Top half of a quadcopter's body: it covers the electronics and ties the arms together. Millimetres, from the ground under the rotors' centre; nose to −y.

The lower half ends 129 high: fuselage's half width 11.5 at y −82, 33 at −55, 52 at 40, 28 at 76; arms 23 wide, joined along each side into a wing that reaches x ±48 at y 0 and ±62 at y ±40; pods of radius 19 at (±125, ±125). Its 14 sockets, 4.5 wide (4.3 at (±35, 0)) and 1 deep, carry 2 mm screws: (±8, −53), (±35, 0), (±23, 59), and 31 and 88 inboard of each rotor.

Mast: foot 15 × 22 at (0, 48), 152.4 high; screws at y 40.3 and 55.7, 1.8 pin at (5.7, 54). Pod covers seat at 143, screwed 25.5 inboard of the rotor; their skirts replace the pods' outer ends down to 132. A 22.6 gear on each rotor's axis and a 5.4 pinion 13.2 inboard rise through the pod's top. Eye lenses: x ±16 to ±28, 132 to 143 high.

Hold down the lamp boards (119.3 high, 67 and 51 inboard) and door pins (x ±20, y 71). Lift is 2.7 N a rotor. 50,000 a year.

One large ABS moulding replaces a hood, four arm tops and their joints, and 50,000 a year pays for its tool. The wall is 1.3 mm, and the mould parts at the seam. Only the eye windows, which lie in the slanting cheeks, need slides.

Fourteen bosses of 4.1 mm take the screws. Each ends in a 1 mm spigot that drops into its socket. The pair at (±35, 0) has 0.2 mm of play and locates the shell; the others have 0.4. The outermost screws are 146 mm from the centre, where a shrinkage difference of 0.1% already moves a boss by 0.15 mm.

Thin pins reach down to the lamp boards, and two ribs cap the door's pins, so neither needs screws. A rib ties each inner arm boss to the arm's walls. The pods are cut away where the covers sit, and slots in their sides let out the motors' heat. The mast's seat has a 10 mm hole for its lead.

The part in build123d (millimetres):

```python
"""Upper shell."""

import math
from functools import cache
from build123d import *

ROTOR_PITCH = 250
REACH = ROTOR_PITCH / math.sqrt(2)
ARM_ANGLES = (-135, -45, 45, 135)
SEAM_Z = 129
WALL = 1.3
THIN_WALL = 1.1
DRAFT = 1
BOSS_DRAFT = 0.6
OVERRUN = 0.6
PLAY = 0.1
LEAD_IN = 0.3
PILOT_D = 1.6
CLEAR_D = 2.3
BOSS_D = 4.1
SPIGOT = 1
CANOPY = [
    (-82, 30, 28, 130.5, 16, 131, 13, 130.5, 11, 131.5, 0.3),
    (-70, 32, 28, 138.5, 16, 139, 13, 137.5, 11, 139, 0.5),
    (-55, 33, 28, 144.5, 18.5, 145.5, 15.5, 143, 13, 145, 0.9),
    (-35, 35, 29, 147.5, 23, 149.5, 20, 147, 17.5, 149.5, 1.5),
    (-8, 40, 31, 150, 26.5, 153, 24, 150.5, 22, 152.5, 2.8),
    (20, 47, 31, 152, 24.5, 156, 21, 151.5, 18.5, 153.5, 2.6),
    (40, 52, 28, 154, 20.5, 158, 14, 149.5, 10, 150.5, 0.5),
    (64, 35, 20.5, 157, 15, 160.5, 10.5, 148, 7, 148.5, 0.2),
    (78, 27, 18, 149, 14.5, 151, 11, 143, 7, 143.5, 0.2),
]
CANOPY_BOWS = (0.01, 0.03, 0, 0)
NOSE_Y, TAIL_Y = -82, 76
NOSE_HALF = 11.5
CHEEK_ANGLE, CHEEK_LEAN, JAW_LEAN = 48, 32, 30
NOSE_LEAN, TAIL_LEAN = 4, 6
BELLY = [(-82, 30, 28, 126.5), (-70, 32, 26, 123), (-55, 33, 25, 116.5), (-35, 35, 27, 106), (-8, 40, 29, 105),
         (20, 47, 28, 105), (40, 52, 27, 105), (64, 35, 24, 105), (78, 27, 22, 105)]
BELLY_Z = 109
WING_TOP = [(0, 4, 19, 27, 48, 148), (14, 4, 20, 28, 50, 147.5), (29, 8, 25, 34, 56, 145.5), (44, 17, 39, 48, 65, 143.5), (56, 30, 51.5, 60, 74, 142),
            (68, 48, 64, 72, 84.5, 141), (82, 65.5, 78, 86, 98.5, 140.5), (100, 83.5, 96, 104, 116.5, 140.5), (118, 101.5, 114, 122, 134.5, 140.5)]
KEEL_Z = 115.5
WING_KEEL = [(0, 4, 14, 41, 48, 111), (14, 4, 15, 42, 50, 111), (29, 8, 20, 46, 56, 111), (44, 17, 33, 56, 65, 111.5), (56, 30, 46, 66, 74, 114),
             (68, 48, 59, 77, 84.5, KEEL_Z), (82, 65.5, 73, 91, 98.5, KEEL_Z), (100, 83.5, 91, 109, 116.5, KEEL_Z), (118, 101.5, 109, 127, 134.5, KEEL_Z)]
WING_BOWS = (0.04, 0.08, 0.04)
POD_SEAM = (SEAM_Z, 19, 60, 0)
POD_PEAK = (145.5, 16, 37, 0)
POD_FOOT = (114, 16.8, 39, 0)
TAIL_FULLNESS = 0.7
DECK_Z = 143
COVER_TAIL = 32
SKIRT_Z, SKIRT_TOP_X, SKIRT_FOOT_X = 132, -8, 3
DECK_OPENING = [(-6, 12.5), (-14, 11), (-19, 5)]
POD_VENTS_X, POD_VENT_W, POD_VENT_Z = (-15, -21.5, -28), 1.6, (131.5, 140.5)
SEAM_VENT_X, SEAM_VENT_W, SEAM_VENT_H = -35, 4, 3
COVER_SCREW_X = -25.5
COVER_BOSS_H = 6
PANEL_RISE = 0.45
POD_PANEL = [(-10, 131.2), (-32, 131.2), (-32, 128), (-10.4, 115.5)]  # a raised panel under the vents
ARM_SCREWS_X, SHELL_PILOT_DEPTH = (-31, -88), 10
RIB_T, RIB_SPAN, RIB_GAP = 0.9, 32, (123.5, 133)  # the leads pass between these heights
BODY_SCREWS = [(x * hand, y) for x, y in ((8, -53), (35, 0), (23, 59)) for hand in (1, -1)]
LEG = [(10, 118, 127, 4.7), (24, 113.5, 122.5, 4.7), (41, 105.5, 114.5, 4.9), (59, 95, 105, 5.3), (72, 84, 97, 5.9),
       (81, 73, 91, 6.4), (89, 60, 85, 6.8), (97, 50, 78, 7), (105, 47.5, 70, 6.8)]
LEG_TOP_Z = LEG[-1][0]
LEG_PAD_X, LEG_PAD_HALF, LEG_PAD_DRAFT = (47 - REACH, 71 - REACH), 7, 8
LAMP_X = -63
LAMP_SEAT_Z = 117.2
LAMP_BOARD = (30, 7.4, 1)
LAMP_BOARD_Z = LAMP_SEAT_Z + THIN_WALL
LAMP_PINS, LAMP_PIN_D = [(LAMP_X - 4, 0), (LAMP_X + 12, 0)], 2.2
EYE = [(16.2, 131.6), (28, 133), (27.6, 141), (24.8, 143), (16.8, 138)]
DOOR_Y = 71.3
DOOR_HALF = 18
JAMB_Y = DOOR_Y + 2.5
MAST_Y, MAST_FOOT_Z, MAST_BLOCK, MAST_BLOCK_Z = 48, 152.4, (15, 22), 163
MAST_HOLE_D = 10
MAST_SCREW_Y = 7.7
MAST_PIN = (5.7, 6)
MAST_PIN_D = 1.8
MAST_SCREWS = [(0, MAST_SCREW_Y), (0, -MAST_SCREW_Y)]


def slope(angle):
    return math.tan(math.radians(angle))


def blend(rows, at):
    """The row at this station, on curves that pass through the given rows and never overshoot them."""
    k = max(i for i in range(len(rows) - 1) if rows[i][0] <= at or i == 0)
    rates = [[(v - u) / (b[0] - a[0]) for u, v in zip(a, b)] for a, b in zip(rows, rows[1:])]
    ways = [rates[0], *([2 * p * q / (p + q) if p * q > 0 else 0 for p, q in zip(a, b)] for a, b in zip(rates, rates[1:])), rates[-1]]
    h = rows[k + 1][0] - rows[k][0]
    t = (at - rows[k][0]) / h
    return [(1 + 2 * t) * (1 - t) ** 2 * a + t * (1 - t) ** 2 * h * p + t * t * (3 - 2 * t) * b + t * t * (t - 1) * h * q
            for a, b, p, q in zip(rows[k], rows[k + 1], ways[k], ways[k + 1])]


def steps(start, end, count):
    return [start + (end - start) * k / (count - 1) for k in range(count)]


def crowded_steps(start, end, count):
    """Stations that crowd toward both ends: a loft through them doesn't wave."""
    return [start + (end - start) * (1 - math.cos(a)) / 2 for a in steps(0, math.pi, count)]


def creased_section(outline, rows, y, wall, side):
    """A section across y that runs from seam to seam through the outline's corners, one wall further in. side: 1 above the seam, -1 below."""
    corners, bows = outline(blend(rows, y))
    ahead, behind = outline(blend(rows, y + 0.5))[0], outline(blend(rows, y - 0.5))[0]
    corners = [Vector(x, y, z) for x, z in corners]
    drift = [Vector(a[0] - b[0], 0, a[1] - b[1]) for a, b in zip(ahead, behind)]
    along = [(b - a).normalized() for a, b in zip(corners, corners[1:])]
    normals = [Vector(t.Z, 0, -t.X) * side for t in along]
    depths = [wall * math.hypot(1, n.dot(a + b) / 2) for n, a, b in zip(normals, drift, drift[1:])]
    moved = [corners[0] - normals[0] * depths[0]]
    for corner, n, m, d, e in zip(corners[1:], normals, normals[1:], depths, depths[1:]):
        mean, half = (n + m) / 2, (n - m) / 2
        moved.append(corner - mean * ((d + e) / 2 / mean.dot(mean)) - half * ((d - e) / 2 / (half.dot(half) + 0.03)))
    moved.append(corners[-1] - normals[-1] * depths[-1])
    for end in (0, -1):
        moved[end] += along[end] * ((SEAM_Z - side * OVERRUN - moved[end].Z) / along[end].Z)
    edges = [Edge.make_bezier(a, (a + b) / 2 + n * (2 * bow * (b - a).length), b) for a, b, n, bow in zip(moved, moved[1:], normals, bows)]
    return Wire([*edges, Edge.make_line(moved[-1], moved[0])])


def canopy_outline(row):
    _, half, *rest, crown = row
    right = [(half, SEAM_Z), *zip(rest[::2], rest[1::2])]
    return right + [(-x, z) for x, z in right[::-1]], (*CANOPY_BOWS, crown / (2 * right[-1][0]), *CANOPY_BOWS[::-1])


def belly_outline(row):
    _, half, low_half, z = row
    return [(half, SEAM_Z), (low_half, z), (-low_half, z), (-half, SEAM_Z)], (0.03, 0, 0.03)


def wing_outline(row):
    _, inner, ridge_in, ridge_out, outer, z = row
    bows = WING_BOWS if z > SEAM_Z else (WING_BOWS[0], 0, WING_BOWS[2])
    return [(outer, SEAM_Z), (ridge_out, z), (ridge_in, z), (inner, SEAM_Z)], bows


def facet(point, heading, lean, wall=0.0):
    """A plane through a point of the seam that faces the heading and leans back by lean (forward below the seam, if negative), one wall further in."""
    a, b = math.radians(heading), math.radians(lean)
    normal = Vector(math.cos(a) * math.cos(b), math.sin(a) * math.cos(b), math.sin(b))
    return Plane(Vector(*point, SEAM_Z) - normal * wall, x_dir=(-math.sin(a), math.cos(a), 0), z_dir=normal)


def cheek(hand, wall=0.0, lean=CHEEK_LEAN):
    return facet((hand * NOSE_HALF, NOSE_Y), -90 + hand * CHEEK_ANGLE, lean, wall)


def fuselage(side, wall):
    outline, rows = (canopy_outline, CANOPY) if side > 0 else (belly_outline, BELLY)
    with BuildPart() as body:
        add(Solid.make_loft([creased_section(outline, rows, y, wall, side) for y in crowded_steps(NOSE_Y + 2 * wall - 0.3, rows[-1][0], 19)]))
        for hand in (1, -1):
            split(bisect_by=cheek(hand, wall, CHEEK_LEAN if side > 0 else -JAW_LEAN), keep=Keep.BOTTOM)
        if not wall:
            split(bisect_by=facet((0, NOSE_Y), -90, side * NOSE_LEAN), keep=Keep.BOTTOM)
        split(bisect_by=facet((0, TAIL_Y), 90, side * TAIL_LEAN, wall), keep=Keep.BOTTOM)
        if side < 0:
            split(bisect_by=Plane.XY.offset(BELLY_Z + wall))
    return body.part


def wing(side, wall):
    half = WING_TOP if side > 0 else WING_KEEL
    rows = [(-y, *rest) for y, *rest in half[:0:-1]] + half
    return Solid.make_loft([creased_section(wing_outline, rows, y, wall, side) for y in steps(rows[0][0], rows[-1][0], 25)])


def pod_row(low, high, z, wall=0.0):
    """Radius, tail and centre of a pod's wall at height z, one wall further in."""
    lean = [(b - a) / (high[0] - low[0]) for a, b in zip(low[1:], high[1:])]
    radius, tail, centre = (a + k * (z - low[0]) for a, k in zip(low[1:], lean))
    return z, radius - wall * math.hypot(1, lean[0]), tail - wall * math.hypot(1.4, lean[1] - lean[2]), centre


def pod_section(z, radius, tail, centre):
    tip, knee = (centre - tail, 0, z), centre - TAIL_FULLNESS * tail
    left, right = (centre, radius, z), (centre, -radius, z)
    return Wire([Edge.make_three_point_arc(right, (centre + radius, 0, z), left),
                 Edge.make_bezier(left, (knee, radius, z), tip), Edge.make_bezier(tip, (knee, -radius, z), right)])


def pod(low, high, z0, z1, wall=0.0):
    return Solid.make_loft([pod_section(*pod_row(low, high, z, wall)) for z in (z0, z1)], ruled=True)


def turned(*profile):
    """A solid of revolution about z through (diameter, z) corners."""
    return Solid.revolve(Face(Wire.make_polygon([(d / 2, 0, z) for d, z in profile])), 360, Axis.Z)


def post(d, tip_z, root_z, draft=BOSS_DRAFT):
    """A round boss, or the pin that cores one: d across at its tip, and wider by its draft toward the root."""
    return turned((0, tip_z), (d, tip_z), (d + 2 * slope(draft) * abs(root_z - tip_z), root_z), (0, root_z))


def bore(d, mouth_z, end_z, draft=0.0):
    """A hole with a lead-in at its mouth, d across half-way down."""
    way, more = math.copysign(LEAD_IN, end_z - mouth_z), slope(draft) * abs(end_z - mouth_z)
    return turned((0, mouth_z - way), (d + more + 4 * LEAD_IN, mouth_z - way), (d + more, mouth_z + way), (d - more, end_z), (0, end_z))


def pilot(mouth_z, end_z, d=PILOT_D):
    """The cored hole that a screw forms its thread in."""
    return bore(d, mouth_z, end_z, BOSS_DRAFT)


def slab(xs, ys, zs):
    low, high = zip(*(sorted(pair) for pair in (xs, ys, zs)))
    return Solid.make_box(*(b - a for a, b in zip(low, high)), Plane(low))


def plinth(width, depth, z0, z1, draft=DRAFT, corner=0.0):
    """A block about the z axis, width x depth at z0, that narrows by its draft toward z1 (or widens, if the draft is negative)."""
    def outline(z):
        less = slope(draft) * abs(z - z0)
        edge = Wire.make_rect(width - 2 * less, depth - 2 * less, Plane.XY.offset(z))
        return edge.fillet_2d(corner - less, edge.vertices()) if corner else edge
    return Solid.make_loft([outline(z0), outline(z1)], ruled=True)


def across(corners, y0, y1):
    """A prism along y through (x, z) corners."""
    return Solid.extrude(Face(Wire.make_polygon([(x, y0, z) for x, z in corners])), (0, y1 - y0, 0))


def at(places, *shapes):
    return [Pos(*place) * shape for place in places for shape in shapes]


ARMS = [Rot(0, 0, angle) * Pos(REACH, 0, 0) for angle in ARM_ANGLES]


def on_arms(*shapes):
    return [arm * shape for arm in ARMS for shape in shapes]


SHELL_SCREWS = BODY_SCREWS + [tuple((arm * Pos(x, 0)).position)[:2] for arm in ARMS for x in ARM_SCREWS_X]


def pod_panels(side):
    """The part of a pod's two raised panels that lies on one shell."""
    low, high = (POD_SEAM, POD_PEAK) if side > 0 else (POD_FOOT, POD_SEAM)
    with BuildPart() as panels:
        add(pod(low, high, SEAM_Z - side * OVERRUN, POD_VENT_Z[0] if side > 0 else POD_FOOT[0], -PANEL_RISE))
        add(across(POD_PANEL, -25, 25), mode=Mode.INTERSECT)
    return panels.part


@cache
def skin(side, wall=0.0):
    """Fuselage, wings and pods of one shell as one solid; with a wall, the room inside it."""
    with BuildPart() as body:
        add(fuselage(side, wall))
        right = wing(side, wall)
        add([right, right.rotate(Axis.Z, 180)])
        if side > 0:
            mast_seat = plinth(MAST_BLOCK[0] + 2 - 2 * wall, MAST_BLOCK[1] + 4 - 2 * wall, MAST_FOOT_Z - wall, MAST_FOOT_Z - 8, -5)
            add([Pos(0, MAST_Y) * mast_seat, *on_arms(pod(POD_SEAM, POD_PEAK, SEAM_Z - 2 * OVERRUN, DECK_Z - wall if wall else POD_PEAK[0], wall))])
        else:
            inner, outer = LEG_PAD_X
            leg_pad = plinth(outer - inner - 1.8 * wall, 2 * LEG_PAD_HALF - 1.8 * wall, LEG_TOP_Z + wall, SEAM_Z - 12, -LEG_PAD_DRAFT, 3 - wall)
            add(on_arms(pod(POD_FOOT, POD_SEAM, POD_FOOT[0] + wall, SEAM_Z + 2 * OVERRUN, wall), Pos((inner + outer) / 2, 0) * leg_pad))
        if not wall:
            add(on_arms(pod_panels(side)))
            split(bisect_by=Plane.XY.offset(SEAM_Z), keep=Keep.TOP if side > 0 else Keep.BOTTOM)
    return body.part


def skirt_cut():
    """What the pod cover takes the place of: all above the deck, and the outer end down to the skirt's foot."""
    above, beyond = DECK_Z + 6, POD_SEAM[1] + 4
    corners = [(-COVER_TAIL - 1, above), (-COVER_TAIL - 0.4, DECK_Z), (SKIRT_TOP_X, DECK_Z), (SKIRT_FOOT_X, SKIRT_Z), (beyond, SKIRT_Z), (beyond, above)]
    return across(corners, -beyond, beyond)


def deck_opening():
    corners = DECK_OPENING + [(x, -y) for x, y in DECK_OPENING[::-1]]
    return Solid.extrude(Face(Wire.make_polygon([(x, y, DECK_Z - WALL - 0.5) for x, y in corners])), (0, 0, 4))


def pod_vents():
    return [slab((x - POD_VENT_W / 2, x + POD_VENT_W / 2), (8 * hand, 21 * hand), POD_VENT_Z) for x in POD_VENTS_X for hand in (1, -1)]


def seam_vents():
    width = (SEAM_VENT_X - SEAM_VENT_W / 2, SEAM_VENT_X + SEAM_VENT_W / 2)
    return [slab(width, (8 * hand, 18 * hand), (SEAM_Z - 1, SEAM_Z + SEAM_VENT_H)) for hand in (1, -1)]


def arm_rib(tip_z, root_z):
    return Pos(ARM_SCREWS_X[1], 0) * plinth(RIB_T, RIB_SPAN, tip_z, root_z, -BOSS_DRAFT)


def eye_outline(hand, wall, grow):
    """The eye's outline, grown by grow, as it falls from the front on the cheek, one wall further in."""
    with BuildSketch(Plane.XZ.offset(-NOSE_Y)) as outline:
        Polygon(*[(hand * x, z) for x, z in EYE[::hand]], align=None)
        offset(amount=grow, kind=Kind.INTERSECTION)
        fillet(outline.vertices(), 0.8 + grow)
    prism = Solid.extrude(outline.sketch.face(), (0, -NOSE_Y, 0))
    return prism.split(cheek(hand, wall)).faces().sort_by(Axis(cheek(hand).origin, cheek(hand).z_dir))[0].outer_wire()


def eye_plate(hand, front, back):
    """A plate in the eye's shape between two outlines, each given by its wall and growth."""
    return Solid.make_loft([eye_outline(hand, *front), eye_outline(hand, *back)], ruled=True)


def eye_window(hand):
    return eye_plate(hand, (-0.3, 1.2 * PLAY), (WALL + 0.3, 0.6 * PLAY))


spigot_z, lamp_top, over_all = SEAM_Z - SPIGOT, LAMP_BOARD_Z + LAMP_BOARD[2], MAST_BLOCK_Z

# screw bosses, arm ribs, pins that hold the lamp boards down and two ribs that cap the door's pins
bosses = at(SHELL_SCREWS, post(BOSS_D, spigot_z - 1, over_all)) + on_arms(Pos(COVER_SCREW_X, 0) * post(BOSS_D, DECK_Z - COVER_BOSS_H, DECK_Z))
ribs = on_arms(arm_rib(RIB_GAP[1], DECK_Z))
lamp_pins = on_arms(*at(LAMP_PINS, post(LAMP_PIN_D, lamp_top, DECK_Z)))
door_caps = at([(hand * (DOOR_HALF + 2), JAMB_Y) for hand in (1, -1)], plinth(THIN_WALL, 9, SEAM_Z - 1, over_all, -BOSS_DRAFT))
with BuildPart() as room:
    add(skin(1, WALL))
    add(bosses + ribs + lamp_pins + door_caps, mode=Mode.SUBTRACT)

# each boss ends in a spigot, and the two amidships locate the shell
spigot = turned((0, spigot_z), (BOSS_D - 2 * LEAD_IN, spigot_z), (BOSS_D, spigot_z + LEAD_IN), (BOSS_D, SEAM_Z + 1), (0, SEAM_Z + 1))
pilots = at(SHELL_SCREWS, pilot(spigot_z, spigot_z + SHELL_PILOT_DEPTH))
through_seat = (MAST_FOOT_Z - 3, MAST_FOOT_Z + 1, 0)
mast_holes = at([(0, MAST_Y)], post(MAST_HOLE_D, *through_seat), *at(MAST_SCREWS, post(CLEAR_D, *through_seat)),
                Pos(*MAST_PIN) * post(MAST_PIN_D + 2 * PLAY, *through_seat))
with BuildPart() as shell:
    add(skin(1))
    add(room.part, mode=Mode.SUBTRACT)
    add(at(SHELL_SCREWS, spigot) + on_arms(*at(LAMP_PINS, post(LAMP_PIN_D, lamp_top, SEAM_Z))))
    add([*on_arms(skirt_cut(), *pod_vents(), *seam_vents()), eye_window(1), eye_window(-1), *pilots, *mast_holes], mode=Mode.SUBTRACT)
    add(on_arms(deck_opening(), Pos(COVER_SCREW_X, 0) * pilot(DECK_Z, DECK_Z - COVER_BOSS_H - 1)), mode=Mode.SUBTRACT)

result = shell.part
```
